- A rotating axle that carries two rollers under the upper run of a vehicle's rubber track.
- Datum: the hull rail's outer face; plus is outboard.
- Ball bearings 20 x 47 x 14 at -27 to -13 and at 33 to 47. Their housing ends at 48. A DIN 471 circlip, 20 x 1.2, holds the inboard end.
- Two rollers with 25 mm bores, 32 mm long: one from 60 to 92, the other from 258 to 290.
- A road wheel rises between the rollers and the track's guide horns pass 22.5 mm above the axis; keep within 40 mm diameter there.
- Load: 400 N, at worst all on the outer roller, centred at 278.
- Constant mud and water, no repainting.
- Yearly need: 160.

The axle is a cantilever, and its weakest place is the 20 mm journal where it leaves the outer bearing. With all the load on the outer roller the stress is 400 x 231 / 785 = 118 MPa, against a yield of about 205 MPa for 304 stainless steel. The axle turns under this load, so fatigue at the step is still to be tested. A sharp corner there would about double the stress, so it has a radius of 0.6 mm, which clears the bearing's own 1 mm corner. Even so the corner raises the stress about 1.7 times, to 200 MPa, which is near the fatigue limit of 304 in air and may be past it in water. The test must therefore be run wet, and if the axle cracks it must be made of duplex stainless steel 1.4462. Stainless needs no paint in a place where mud would scour it off.

It is turned from 30 mm bright bar. The middle, from 92 to 258, stays as drawn; its two ends are shoulders that set the rollers 166 mm apart. The roller seats are 25.08 mm for a press fit, with a lead-in on the inboard one and a chamfer at the outer end.

The step at 47 rests on the outer bearing and the circlip groove lies just behind the inner one, so the axle is held both ways.

The axle turns under a steady load, so the bearings' inner rings must be tight on it: a journal of 19.992 mm would slide in by hand, but the rings would creep and wear it. It is turned to 20.002 to 20.011 mm (k5) and drawn at 20.006 mm. The outer rings are tight in the housing too, so the bearings must be C3, which have more play inside; this is asked of the housing's designer. To fit the axle, the housing and its bearings are warmed to 80 °C and the axle is chilled to -20 °C: that gains 14 + 13 = 27 µm, and the tightest fit is 21 µm. With the clip off a puller draws it out; the pull goes through the balls, so new bearings are then fitted.

The model, in FreeCAD:

```python
"""Roller axle."""

import math
import FreeCAD as App
import Part
from FreeCAD import Vector

LEAD_IN = 0.8
PRESS = 0.04
HULL_Y = 435
RAIL_T = 15
RAIL_Y = HULL_Y + RAIL_T
TRACK_Y = 625
ROLLER_W = 40
ROLLER_OFFSET = 83
ROLLER_SEAT = 25
ROLLER_BEARING, ROLLER_BEARING_ZS = (20, 47, 14), (-27, 33)  # 6204


def contour(*points):
    """Edges through points in half the section of a round piece, as (radius, z)."""
    return Part.makePolygon([Vector(r, 0, z) for r, z in points]).Edges


ROLLER_NOSE = ROLLER_BEARING_ZS[1] + ROLLER_BEARING[2]


def make_roller_axle():
    """z from the rail's face."""
    journal = ROLLER_BEARING[0] / 2 + 0.003  # k5: the axle turns under a steady load
    seat = ROLLER_SEAT / 2 + PRESS
    middle = TRACK_Y - RAIL_Y
    clip = ROLLER_BEARING_ZS[0] - 0.1
    end = middle + ROLLER_OFFSET + ROLLER_W - 4
    radius = 0.6  # the radius clears the bearing's 1 mm corner

    lower = contour(
        (0, clip - 6), (journal - 1, clip - 6), (journal, clip - 5),
        (journal, clip - 1.3), (9.5, clip - 1.3), (9.5, clip), (journal, clip),  # groove for DIN 471 20 x 1.2
        (journal, ROLLER_NOSE - radius))
    bend = radius * (1 - math.sqrt(0.5))
    corner = Part.Arc(
        Vector(journal, 0, ROLLER_NOSE - radius),
        Vector(journal + bend, 0, ROLLER_NOSE - bend),
        Vector(journal + radius, 0, ROLLER_NOSE)).toShape()
    upper = contour(
        (journal + radius, ROLLER_NOSE), (seat - LEAD_IN, ROLLER_NOSE), (seat, ROLLER_NOSE + LEAD_IN),
        (seat, middle - ROLLER_OFFSET), (15, middle - ROLLER_OFFSET),
        (15, middle + ROLLER_OFFSET), (seat, middle + ROLLER_OFFSET),
        (seat, end - 1.5), (seat - 1.5, end), (0, end), (0, clip - 6))

    profile = Part.Face(Part.Wire(lower + [corner] + upper))
    return profile.revolve(Vector(0, 0, 0), Vector(0, 0, 1), 360)


result = make_roller_axle()
Part.show(result)
```
